In an underwater drone, a round circuit board with eight motor drivers must pass its heat to an aluminium tray that it is screwed to, without any electrical contact. The board is 88 mm across. The tray is larger and has a 53 mm hole in its middle. Measured from the common centre, four M3 screws pass through both on a 39 mm radius at 45 degrees to the upright, and wires pass through 13 mm wide openings that begin 31 mm above and below the centre and run out past the board's rim. Count on 22 W of heat, 5 % of the drivers' 444 W. The space is dry, and 2,000 pieces are needed a year.

Two flat faces never touch all over, so the layer between them has to be soft as well as insulating. I use heat-conducting filled silicone sheet, 0.5 mm thick. Grease would conduct at least as well, but it wouldn't keep the solder joints off the tray.

The pad covers all the area that board and tray share: a disc of 88 mm with the tray's 53 mm hole, four 3.2 mm screw holes and the two wire openings cut out. That leaves about 3,500 mm2. With a sheet of 3 W/m K, the drop across it is 22 x 0.0005 / (3 x 0.0035) = 1 K if the heat spreads evenly. It comes from eight drivers, though, and if it all passed through a quarter of the area, the drop there would be 4 K. Half the thickness would then save 2 K, so a thinner and more fragile sheet would gain nothing useful.

The outline is flat and has no fine detail, so a steel-rule die cuts it in one stroke. The four screws that hold the board also squeeze the pad.

The part in FreeCAD (millimetres):

```python
"""Thermal pad."""

import math
import FreeCAD as App
import Part
from FreeCAD import Vector

FLANKS = (45, 135, 225, 315)  # angles of the four screws, in degrees
PAD_T = 0.5
STACK_R = 39
WIRE_WAY_Y = 37
DRIVER_R = 44


def polar(r, degrees):
    return r * math.cos(math.radians(degrees)), r * math.sin(math.radians(degrees))


STACK = [polar(STACK_R, a) for a in FLANKS]


def wire_way(y):
    """A rounded block, 13 x 16, centred at y."""
    block = Part.makeBox(13, 16, PAD_T, Vector(-6.5, y - 8, 0))
    corners = [e for e in block.Edges if abs(e.CenterOfMass.z - PAD_T / 2) < 1e-6]
    return block.makeFillet(3, corners)


def stack_plate(r, window=False):
    """A disc of the board stack, with its four post holes and the ways for wires at top and bottom."""
    plate = Part.makeCylinder(r, PAD_T)
    # Turn the disc's seam into the top way for wires, so that each rim stays one face
    plate.rotate(Vector(0, 0, 0), Vector(0, 0, 1), 90)
    cuts = [Part.makeCylinder(1.6, PAD_T, Vector(x, y, 0)) for x, y in STACK]
    cuts += [wire_way(WIRE_WAY_Y + 2), wire_way(-WIRE_WAY_Y - 2)]
    if window:
        cuts.append(Part.makeCylinder(26.5, PAD_T))
    for c in cuts:
        plate = plate.cut(c)
    return plate


pad = stack_plate(DRIVER_R, True)

result = pad
Part.show(result)
```
